- One of four that hold a KF40 pipe flange down on a vacuum chamber's wall, squeezing the O-ring between them.
- Datum: wall skin, at the axis of an M5 blind thread, 10.5 mm deep.
- Flange: 55 mm across, its rim 8.5 mm from the thread's axis. The rim's upper edge is 6.6 mm above the skin when the seal is fully squeezed. From there its back rises inwards at 15° for 5.25 mm, up to the pipe's neck.
- A second clamp sits further out on the pipe: stay within 14 mm of the skin.
- Push on the flange: at least 300 N, with the screw at 2 N m.
- Outside the vacuum, in room air, up to 80 °C. 2,800 a year.

The claw is a small lever: the screw pulls in the middle, the nose presses on the flange and the heel stands on the wall. At 2 N m an M5 screw pulls about 2 kN. The nose sits about 10 mm from the screw and the heel 6.3, so the nose gets 2 x 6.3/16.3 = 0.77 kN.

At 2,800 a year the blank should be cheap, so I saw 12 mm square 6061-T6 bar to 19.5 mm, drill it and mill its underside. Nose and relief lie at the same 15° slant, so the bar is tilted once for both cuts. The relief is cut 3 mm less deep than the nose and keeps the middle off the wall, so only nose and heel touch.

The nose reaches 3 mm over the flange and stays clear of the neck. The screw head is sunk 5 mm, which keeps the top flat at 12 mm.

The part in FreeCAD (millimetres):

```python
"""Claw."""

import FreeCAD as App
import Part
from FreeCAD import Vector

CLEAR = {4: 4.5, 5: 5.5, 6: 6.6, 8: 9}
COUNTERBORE = {5: (9.5, 5), 6: (11, 6.5), 8: (15, 8.5)}
KF_RIM = 3
KF_TAPER = 15
KF_WEB = 3.9
KF_SINK = 0.3
CLAW_W, CLAW_H, CLAW_NOSE, CLAW_SCREW = 12, 12, 3, 8.5  # lengths count from the flange's rim
CLAW_TAIL = {40: 16.5, 16: 21}
CLAW_PLAY, CLAW_STEP = 0.8, 3  # it stands on nose and heel
CLAW_RIM = Vector(-CLAW_SCREW, 0, KF_WEB + KF_RIM - KF_SINK)  # where it meets the flange's rim, from its screw


def sunk_hole(d, top, length):
    down = Vector(0, 0, -1)
    bore = Part.makeCylinder(CLEAR[d] / 2, length, top, down)
    head = Part.makeCylinder(COUNTERBORE[d][0] / 2, COUNTERBORE[d][1], top, down)
    return bore.fuse(head)


size = 40

length = CLAW_NOSE + CLAW_TAIL[size]
claw = Part.makeBox(length, CLAW_W, CLAW_H, Vector(-CLAW_NOSE - CLAW_SCREW, -CLAW_W / 2, 0))

# nose and relief lie at the flange's taper
rim = App.Placement(CLAW_RIM, App.Rotation(Vector(0, 1, 0), KF_TAPER))
for x, z in ((CLAW_PLAY - length, 0), (0, -CLAW_STEP)):
    below = Part.makeBox(2 * length, CLAW_W, CLAW_H, Vector(x - length, -CLAW_W / 2, z - CLAW_H))
    claw = claw.cut(below.transformed(rim.toMatrix()))

claw = claw.cut(sunk_hole(5, Vector(0, 0, CLAW_H), 2 * CLAW_H))

result = claw.removeSplitter()
Part.show(result)
```
